At one end of each crane rail a bracket holds the return sheave of a drive rope. This part is the bracket's foot, inside the rail.

- The rail is a steel channel on its side, with 182 mm between its flanges. A wheel track 6 mm thick lies on the lower flange, from 13 mm off the web. Datum: the middle of the web's inner face, at the middle one of three bolt columns.
- The web has six 13.5 mm holes: three columns 60 mm apart along the rail, in rows 40 mm above and below the middle.
- The bracket's arm is a level 20 mm plate, welded to the foot along 164 mm. Its underside is 55 mm above the middle.
- The sheave pulls along the rail with up to 17 kN, 181 mm out from the web and 140 mm above the middle.
- The bracket must be removable. Eight a year.

The pull is well off the web, so it tries to peel the foot away: 17 kN × 0.181 m = 3.1 kN m. The foot is a flat plate of 15 mm S355, 180 mm long. The middle of the arm's weld lies 25 mm above the upper bolt row, and the plate twists too easily to bring in the lower row, so the upper three bolts are taken to hold the peel alone. Reckoned about the plate's end, the worst-placed one takes 14.7 kN in tension. The 25 mm overhang, levering on the plate's lower edge, makes that 14.7 × 145 / 120 = 18 kN. The pull also lies 140 mm above the bolts' middle, which puts up to 9 kN across one. An M12 of class 8.8 carries both.

The plate is 160 mm high. That carries the arm's weld 5 mm below its top edge and leaves 11 mm to each flange of the rail, clear of the channel's inside corners. The wheel track reaches 2 mm under the plate, with 5 mm between them.

The outline and the 13.5 mm holes are laser-cut in one pass, to the web's pattern. The upper bolt row is 15 mm below the arm, which just leaves room for M12 nuts. The corners are rounded to 8 mm.

The part in build123d (millimetres):

```python
"""Anchor base. x runs along the rail and y up; the origin is in the middle of the plate's thickness, 7.5 mm off the web's inner face."""

from build123d import *

RAIL_BOLT = 40  # the two bolt rows, above and below the middle of the web
ANCHOR_BASE = (180, 160, 15)
ANCHOR_PITCH = 60
METRIC = {3: (0.5, 5.5, 2, 2.4, 1.8, 3.4), 4: (0.7, 7, 2.8, 3.2, 2.2, 4.5), 5: (0.8, 8, 3.5, 4.7, 2.7, 5.5), 6: (1, 10, 4, 5.2, 3.2, 6.6),
          8: (1.25, 13, 5.3, 6.8, 4, 9), 10: (1.5, 16, 6.4, 8.4, 5, 11), 12: (1.75, 18, 7.5, 10.8, 6, 13.5), 14: (1.5, 21, 8.8, 12.8, 7, 15.5),
          16: (2, 24, 10, 14.8, 8, 17.5), 18: (1, 27, 11.5, 15.8, 9, 20), 20: (2.5, 30, 12.5, 18, 10, 22), 24: (2, 36, 15, 21.5, 12, 26), 30: (1.5, 46, 18.7, 25.6, 15, 33)}
PITCH, FLATS, HEAD, NUT, THIN_NUT, CLEAR = ({d: row[i] for d, row in METRIC.items()} for i in range(6))
SIDES = (1, -1)


def patch(x0, x1, y0, y1, r=0, mode=Mode.ADD):
    with Locations(((x0 + x1) / 2, (y0 + y1) / 2)):
        if r:
            RectangleRounded(abs(x1 - x0), abs(y1 - y0), r, mode=mode)
        else:
            Rectangle(abs(x1 - x0), abs(y1 - y0), mode=mode)


def discs(d, points=((0, 0),), mode=Mode.ADD):
    with Locations(*points):
        Circle(d / 2, mode=mode)


def holes(d, points=((0, 0),)):
    discs(d, points, Mode.SUBTRACT)


def plate(t):
    """Extrudes the sketch to a plate about its middle plane."""
    extrude(amount=t / 2, both=True)


def flat_plate(w, h, t, *patterns, r=0):
    """A rectangular plate with hole patterns (diameter, points)."""
    with BuildPart() as p:
        with BuildSketch():
            patch(-w / 2, w / 2, -h / 2, h / 2, r)
            for d, points in patterns:
                holes(d, points)
        plate(t)
    return p.part


ANCHOR_BOLTS = [(k * ANCHOR_PITCH, s * RAIL_BOLT) for k in (-1, 0, 1) for s in SIDES]

result = flat_plate(*ANCHOR_BASE, (CLEAR[12], ANCHOR_BOLTS), r=8)
```
